The last axis of a robot wrist is driven by a mitre gear that has to be fixed to the input of a strain-wave reducer, turning both ways at up to 5,000 rpm with 1.7 N m at the peak. Distances run from the gears' common apex: the gear has a 10 mm bore from 14 to 30.5 mm, a 20 mm hub and a 3 mm cross hole at 25.5 mm, and the reducer's input face lies at 34.5 mm, 34 mm across, with a 21 mm bore and six M3 threads, 5.5 mm deep, on a 27.5 mm circle. Room for 0.2 to 0.8 mm of shims is needed at the reducer's face to set the mesh; 500 a year run in grease.

Gear and reducer have different bores, so a short flanged stub joins them and keeps them on one axis. It is turned from C45 and blackened.

The gear's end is 9.98 mm across and 15.5 mm long, and fills nearly the whole bore. A 3 mm reamed hole crosses it at 25.5 mm for a pin. At 1.7 N m the pin carries 1.7 / 0.010 = 170 N at each of its two shear planes.

The 34 mm flange stops the gear's back at 30.5 mm. It is 3.5 mm thick, which leaves 0.5 mm to the reducer's face for a middling shim. Six 3.4 mm holes take M3 screws, whose heads pass the gear's hub by 1 mm.

A spigot of 20.96 mm, 4.5 mm long, reaches through the shim and still enters the reducer by 4 mm, so changing the shim doesn't cost the centring.

CAD program (CadQuery, mm):

```python
"""Mitre stub."""

import cadquery as cq

CHAMFER = 0.5
SLIP = 0.04
SHIM = 0.5  # as drawn; picked from 0.2 to 0.8 at assembly
CLEAR = {3: 3.4, 4: 4.5, 5: 5.5, 6: 6.6, 8: 9, 10: 11, 12: 13.5, 16: 18}

WAVE_20_INPUT_Z = -31.5
WAVE_20_BORE = 21
WAVE_20_IN_D, WAVE_20_IN_PCD = 34, 27.5
MITRE_BACK = 30.5
MITRE_BORE = 10
MITRE_PIN_Z = 25.5
MITRE_PIN = 3
FLANGE_SEAT_X = -66
MITRE_SEAT_R, MITRE_END = MITRE_BORE / 2 - 0.01, 15
STUB_FACE = -FLANGE_SEAT_X + WAVE_20_INPUT_Z
FLANGE_THICK = STUB_FACE - SHIM - MITRE_BACK

seat = (
    cq.Workplane("XY", origin=(0, 0, MITRE_END))
    .circle(MITRE_SEAT_R)
    .extrude(MITRE_BACK - MITRE_END)
    .faces("<Z")
    .chamfer(CHAMFER)
)
flange = (
    cq.Workplane("XY", origin=(0, 0, MITRE_BACK))
    .circle(WAVE_20_IN_D / 2)
    .extrude(FLANGE_THICK)
    .edges("%CIRCLE")
    .chamfer(CHAMFER)
)
spigot = (
    cq.Workplane("XY", origin=(0, 0, STUB_FACE - SHIM))
    .circle(WAVE_20_BORE / 2 - SLIP / 2)
    .extrude(SHIM + 4)
    .faces(">Z")
    .chamfer(CHAMFER)
)

screw_holes = (
    cq.Workplane("XY", origin=(0, 0, MITRE_BACK))
    .polarArray(WAVE_20_IN_PCD / 2, 0, 360, 6)
    .circle(CLEAR[3] / 2)
    .extrude(FLANGE_THICK)
)
pin_hole = (
    cq.Workplane("YZ", origin=(0, 0, MITRE_PIN_Z))
    .circle(MITRE_PIN / 2)
    .extrude(MITRE_BORE / 2, both=True)
)

result = flange.union(seat).union(spigot).cut(screw_holes).cut(pin_hole)
```
